Behind a servo motor's frame (bore 36 mm), this housing holds brake and rear bearing. Its front face is z = 0, z runs rearward, y up, x right seen from behind.

The brake, 32 mm across, bolts to a wall at z = 36.7 with three M2 screws on a 27.3 mm circle, one of them at the bottom; torque 0.44 N m. The 15 × 5 mm bearing starts at z = 36.5 and takes 30 N sideways, 52 N rearward. A sprung steel retainer, 20 × 0.5 mm, lies in the brake's back and clamps the bearing's outer ring with 300 N. Two M3 tie screws at (-16.5, 16.5) and (16.5, -16.5) have 5.3 × 1.8 mm heads seated at z = 40; mounting screws need the other corners. An encoder support, 32.34 mm across, sits at z = 42.5, with M2 screws at (±13.6, 0). The cover, bored 34 mm, starts at z = 42, with M2 screws at (-16.8, 11.2) and (16.8, -11.2). A 21.5 × 12.5 mm plug sits at (2.3, 22.5), z = 21.5, turned 15° clockwise seen from above, with four M2 screws 17 × 8 mm apart, over a 10.4 × 7.4 mm socket. IP67; 50,000 a year.

The shape is a deep cup with a pad on one side, which suits die casting in A380. The bearing seat and both spigots are turned afterwards.

- The brake's room is 34 mm wide at the mouth. With 1° of draft it is 32.6 mm at the wall, so the brake still clears by 0.3 mm a side. The flat sides are 3 mm thick at the front face.
- A 1.25 mm ledge stops the bearing, and about 1 mm of it touches the ring. With the 300 N that clamp the bearing, it carries (52 + 300) N / (π × 13.5 × 1) = 8.3 MPa. The bearing stands 0.2 mm out of the wall, so that it can be clamped from the front.
- The rear wall is 5.8 mm thick. A cored ring 2.5 mm deep thins it and takes the heads of the brake's screws; two lugs remain for the encoder's.
- Two corners are relieved for the mounting screws. The others have steps 2 mm deep, which sink the tie screws' heads under the cover.
- The tie holes are cored 14 mm deep from the front, tapering from 4.4 to 3.4 mm. The other 26 mm are drilled at 3.4 mm.

The model, in build123d:

```python
"""Brake housing, built on the brief's datum.

Stations (the sizes named ..._Y) are measured back from the motor's mounting face, which lies 51 in front of that datum.
BRAKE_SEAT is in the motor's axes: x to the left seen from behind, y rearward, z up from 20 below the motor axis.
"""

from math import cos, radians, sin, tan
from build123d import *

SIDE = 40
AXIS_Z = SIDE / 2
HOUSING_Y = 51
COVER_Y = 93
TIE_XY = 16.5  # tie screws, on the diagonal that has no mounting holes
TIE_HOLE_D, TIE_STEP = 3.4, 2
LEAD_IN = 0.3
PILOT_PLAY = 0.02  # comes off the front spigot
MOULDED_PLAY = 0.2  # comes off what slips into or over a moulding
M2_CLEAR, M2_CORE, M2_PITCH = 2.2, 1.6, 0.4
DRILL_POINT = tan(radians(20))  # height of a 140 degree point over its radius
SPIGOT_H = 2.5
STATOR_SEAT_D = 36
HOUSING_L = COVER_Y - HOUSING_Y
HOUSING_R, HOUSING_EDGE_R, HOUSING_RELIEF, HOUSING_RELIEF_R, HOUSING_DRAFT = 3, 1, 5.5, 2.5, 0.5
STEP_R = 3  # room round a tie screw's head
BRAKE_ROOM_D, ROOM_DRAFT = 34, 1
REAR_BEARING, REAR_BEARING_Y = (6, 15, 5), 87.5  # 696
BEARING_PROUD = 0.2  # its outer ring stands out of the wall and dishes the retainer, which clamps it with 300 N (100 N on the narrowest ring)
RIM_ROOM_D, RIM_ROOM_H = 21, 0.2  # a relief in the wall, into which the retainer's rim tilts, so that the brake seats on the wall
WALL_Y = REAR_BEARING_Y + BEARING_PROUD  # inner face of the rear wall
REAR_HOLE_D = 12.5
REAR_PILOT_D, REAR_PILOT_H = 34, 1.5
SUPPORT_SEAT_D, SUPPORT_Y = 32.4, 93.5
RECESS_D, RECESS_BORE, RECESS_Y, RECESS_DRAFT = 31.8, 20, 91, 4
TIE_CORE_D, TIE_CORE_H = 4.4, 14  # cored from the front
PAD_DRAFT = 3
COVER_SCREW_AT = (-16.8, 11.2)
COVER_TAP_H = 6
BODY_SCREW_PCD = 27.3
BRAKE_SCREW_ANGLES = (30, 150, 270)
ENCODER_HUB_Y = REAR_BEARING_Y + REAR_BEARING[2]
POST_R = 13.6
POST_D = 4.4
BRAKE_SEAT = (-2.3, 72.5, 42.5, -15)
PLUG_FLANGE_R = 2
SIGNAL_FLANGE = (21.5, 12.5)
SIGNAL_SCREWS = (17, 8)
SOCKET_T = 1.5
SOCKET_R = 1.6
SIGNAL_SOCKET = (10.6, 7.6)
SIGNAL_WINDOW = (8.8, 5)
BRAKE_WINDOW_H = 9
PLUG_TAP_H = 3.6
TIES = [(-TIE_XY, TIE_XY), (TIE_XY, -TIE_XY)]
COVER_SCREWS = [COVER_SCREW_AT, (-COVER_SCREW_AT[0], -COVER_SCREW_AT[1])]
POSTS = [(POST_R, 0), (-POST_R, 0)]
LOW = (Align.CENTER, Align.CENTER, Align.MIN)


def polar(radius, angle):
    return radius * cos(radians(angle)), radius * sin(radians(angle))


def slope(angle):
    return tan(radians(angle))


def grid(size):
    return [(i * size[0] / 2, j * size[1] / 2) for i, j in ((-1, -1), (1, -1), (1, 1), (-1, 1))]


def station(y, turn=0):
    """A place on the motor axis."""
    return Location(Plane((0, y, AXIS_Z), x_dir=(-1, 0, 0), z_dir=(0, 1, 0))) * Rot(0, 0, turn)


def seat(place):
    return Pos(*place[:3]) * Rot(0, 0, place[3])


def pad_plane(place, y):
    """A plug's seat in the piece that begins at station y."""
    return Plane(station(y).inverse() * seat(place))


def half_section(points):
    """Radius and z of a round piece."""
    with BuildSketch(Plane.XZ) as section:
        Polygon(*points, align=None)
    return section.sketch


def rounded(corners, plane=Plane.XY):
    """An outline through corners (x, y, radius)."""
    with BuildSketch(plane) as outline:
        Polygon(*[c[:2] for c in corners], align=None)
        for radius in sorted({c[2] for c in corners} - {0}):
            spots = [Vector(*c[:2]) for c in corners if c[2] == radius]
            fillet([v for v in outline.vertices() if any((Vector(v) - s).length < 1e-4 for s in spots)], radius)
    return outline.sketch


def slab(size, radius, plane=Plane.XY, at=(0, 0)):
    with BuildSketch(plane) as outline:
        with Locations(at):
            RectangleRounded(*size[:2], radius)
    return outline.sketch


def circles(spots, d, plane=Plane.XY):
    with BuildSketch(plane) as outline:
        with Locations(*spots):
            Circle(d / 2)
    return outline.sketch


def blind_hole(d, depth, core_d, core_depth):
    """Half section of a tapped hole that goes down from z = 0."""
    return [(0, 0), (0, -core_depth - core_d / 2 * DRILL_POINT), (core_d / 2, -core_depth), (core_d / 2, -depth), (d / 2, -depth), (d / 2, 0)]


def tapped_m2(depth):
    with BuildPart() as hole:
        revolve(half_section(blind_hole(2, depth, M2_CORE, depth + 1.5 * M2_PITCH)), Axis.Z)
    return hole.part


def body_corners(side, corner_r, relief, relief_r, edge_r):
    """The square section, relieved at the two mounting holes."""
    h, k = side / 2, SIDE / 2 - relief
    half = [(-h, h, corner_r), (-h, -k, edge_r), (-k, -k, relief_r), (-k, -h, edge_r)]
    return half + [(-x, -y, r) for x, y, r in half]


BODY_SCREWS = [polar(BODY_SCREW_PCD / 2, a) for a in BRAKE_SCREW_ANGLES]


def tie_steps(plane):
    """The two corners in which the tie screws' heads lie."""
    with BuildSketch(plane) as steps:
        with Locations(*[(x * (1 + STEP_R / TIE_XY), y * (1 + STEP_R / TIE_XY)) for x, y in TIES]):
            RectangleRounded(4 * STEP_R, 4 * STEP_R, STEP_R)
    return steps.sketch


def rear_recess():
    """Cored ring in the housing's rear wall, with two lugs for the encoder."""
    with BuildSketch(Plane.XY.offset(SUPPORT_Y - HOUSING_Y)) as recess:
        Circle(RECESS_D / 2)
        Circle(RECESS_BORE / 2, mode=Mode.SUBTRACT)
        Rectangle(SIDE, POST_D + 1, mode=Mode.SUBTRACT)
        fillet(recess.vertices(), 1.2)
    return recess.sketch


def housing_bore():
    c, wall, bearing, floor = LEAD_IN, WALL_Y - HOUSING_Y, REAR_BEARING[1] / 2, ENCODER_HUB_Y - HOUSING_Y
    rim, relief = RIM_ROOM_D / 2, wall + RIM_ROOM_H
    return [(BRAKE_ROOM_D / 2, -SPIGOT_H), (BRAKE_ROOM_D / 2 - (wall + SPIGOT_H) * slope(ROOM_DRAFT), wall),
            (rim + RIM_ROOM_H, wall), (rim, relief), (bearing + c, relief), (bearing, relief + c),
            (bearing, floor), (REAR_HOLE_D / 2, floor), (REAR_HOLE_D / 2, SUPPORT_Y - HOUSING_Y),
            (SUPPORT_SEAT_D / 2, SUPPORT_Y - HOUSING_Y), (SUPPORT_SEAT_D / 2, HOUSING_L + REAR_PILOT_H)]


def housing_outline(plane=Plane.XY):
    return rounded(body_corners(SIDE, HOUSING_R, HOUSING_RELIEF, HOUSING_RELIEF_R, HOUSING_EDGE_R), plane)


def brake_pad():
    pad = pad_plane(BRAKE_SEAT, HOUSING_Y)
    with BuildPart() as block:
        extrude(slab(SIGNAL_FLANGE, PLUG_FLANGE_R, pad), -4, taper=-PAD_DRAFT)
    return block.part


def socket_pocket(pad, depth):
    """Seat of a signal socket, and the window for its leads."""
    with BuildPart() as pocket:
        extrude(slab(SIGNAL_SOCKET, SOCKET_R, pad), -SOCKET_T)
        extrude(slab(SIGNAL_WINDOW, SOCKET_R, pad.offset(-SOCKET_T)), SOCKET_T - depth, taper=PAD_DRAFT)
    return pocket.part


c, spigot, pilot, top = LEAD_IN, (STATOR_SEAT_D - PILOT_PLAY) / 2, (REAR_PILOT_D - MOULDED_PLAY) / 2, HOUSING_L + REAR_PILOT_H
pad = pad_plane(BRAKE_SEAT, HOUSING_Y)
with BuildPart() as housing:
    extrude(housing_outline(), HOUSING_L, taper=HOUSING_DRAFT)
    extrude(tie_steps(Plane.XY.offset(HOUSING_L - TIE_STEP)), TIE_STEP, taper=-PAD_DRAFT, mode=Mode.SUBTRACT)
    add(brake_pad())
    revolve(half_section([(0, -SPIGOT_H), (spigot - c, -SPIGOT_H), (spigot, c - SPIGOT_H), (spigot, 1), (pilot, 1), (pilot, top - c), (pilot - c, top), (0, top)]), Axis.Z)
    revolve(half_section([(0, -SPIGOT_H), *housing_bore(), (0, top)]), Axis.Z, mode=Mode.SUBTRACT)
    extrude(rear_recess(), RECESS_Y - SUPPORT_Y, taper=RECESS_DRAFT, mode=Mode.SUBTRACT)
    add(socket_pocket(pad, BRAKE_WINDOW_H), mode=Mode.SUBTRACT)
    with Locations(*TIES):
        Cone(TIE_CORE_D / 2, TIE_HOLE_D / 2, TIE_CORE_H, align=LOW, mode=Mode.SUBTRACT)
    extrude(circles(TIES, TIE_HOLE_D), HOUSING_L, mode=Mode.SUBTRACT)
    wall = Plane.XY.offset(WALL_Y - HOUSING_Y)
    extrude(circles(BODY_SCREWS, M2_CLEAR, wall), SUPPORT_Y - WALL_Y, mode=Mode.SUBTRACT)
    extrude(circles(POSTS, 2, wall), SUPPORT_Y - WALL_Y, mode=Mode.SUBTRACT)
    with Locations(*[(*at, HOUSING_L) for at in COVER_SCREWS]):
        add(tapped_m2(COVER_TAP_H), mode=Mode.SUBTRACT)
    with Locations(pad):
        with Locations(*grid(SIGNAL_SCREWS)):
            add(tapped_m2(PLUG_TAP_H), mode=Mode.SUBTRACT)

result = housing.part
```
